This gear drives the hollow input shaft of the reducer that rolls a robot's forearm. A small servo motor turns it through a pinion.

Datum: a 40 mm shoulder on the shaft.

- The shaft's seat is 36.06 mm in diameter, from 0 to 8 mm. The shaft's bore is 29 mm and must stay free, as cables pass through it.
- The pinion has 45 teeth, module 1, 20° pressure angle. Its teeth run from 1 to 9 mm, and its axis lies 58.5 mm from the shaft's.
- The gear turns in a housing bore of 76 mm.
- Torque on the gear: 1 N m rated, 3 N m at peak, both ways, at up to 3,000 rpm.
- It runs in grease, in a closed room.
- 300 a year.

Centre distance and pinion give the tooth count: 2 × 58.5 − 45 = 72. The tip diameter is then 74 mm, which leaves 1 mm all round in the housing.

The gear is 8 mm wide, as long as its seat, and meshes over 7 mm. At peak the tooth force is 3 / 0.036 = 83 N. With a form factor of 0.43 the root stress is 83 / (7 × 1 × 0.43) = 28 MPa. Strength is no concern, so wear picks the material: tempered 42CrMo4, hobbed from turned blanks without later hardening that could distort a thin disc.

The shaft wall under the seat is only 3.5 mm, too thin for a keyway. The 36 mm bore is a press fit instead, with 0.06 mm of interference. Both ends of the bore have a 0.3 mm lead-in for pressing, so 7.4 mm of it grips. Even 5 MPa of fit pressure would carry 5 × π × 36²/2 × 7.4 × 0.12 = 9.0 N m, three times the peak.

The model, in CadQuery:

```python
"""J4 gear."""

import math
import cadquery as cq

BACKLASH = 0.1
J4_MODULE = 1
J4_GEAR_TEETH = 72
J4_GEAR_WIDTH = 8
J4_GEAR_BORE = 36


def polar(radius, angle):
    return radius * math.cos(math.radians(angle)), radius * math.sin(math.radians(angle))


def flank(module, teeth, radius):
    """Half the angle that an involute tooth of 20 degrees takes up at that radius."""
    base = module * teeth / 2 * math.cos(math.radians(20))
    involute = lambda a: math.tan(a) - a
    return math.degrees((math.pi / 2 - BACKLASH / module) / teeth + involute(math.radians(20)) - involute(math.acos(min(base / radius, 1))))


def gear_outline(module, teeth):
    pitch = module * teeth / 2
    radii = (pitch - 1.25 * module, pitch, pitch + module + 0.1)
    outline = cq.Workplane("XY")
    for k in range(teeth):
        middle = 360 * k / teeth
        rising, falling = ([polar(r, middle + side * flank(module, teeth, r)) for r in radii] for side in (-1, 1))
        outline = outline.moveTo(*rising[0]) if k == 0 else outline.lineTo(*rising[0])
        outline = (
            outline.threePointArc(rising[1], rising[2])
            .lineTo(*falling[2])
            .threePointArc(falling[1], falling[0])
        )
    return outline.close()


def tip_radius(module, teeth):
    return module * (teeth + 2) / 2


# both ends of the bore have a lead-in
blank = (
    cq.Workplane("XY")
    .circle(tip_radius(J4_MODULE, J4_GEAR_TEETH))
    .circle(J4_GEAR_BORE / 2)
    .extrude(J4_GEAR_WIDTH)
    .edges(cq.selectors.RadiusNthSelector(0))
    .chamfer(0.3)
)

gear = blank.intersect(gear_outline(J4_MODULE, J4_GEAR_TEETH).extrude(J4_GEAR_WIDTH))

result = gear
```
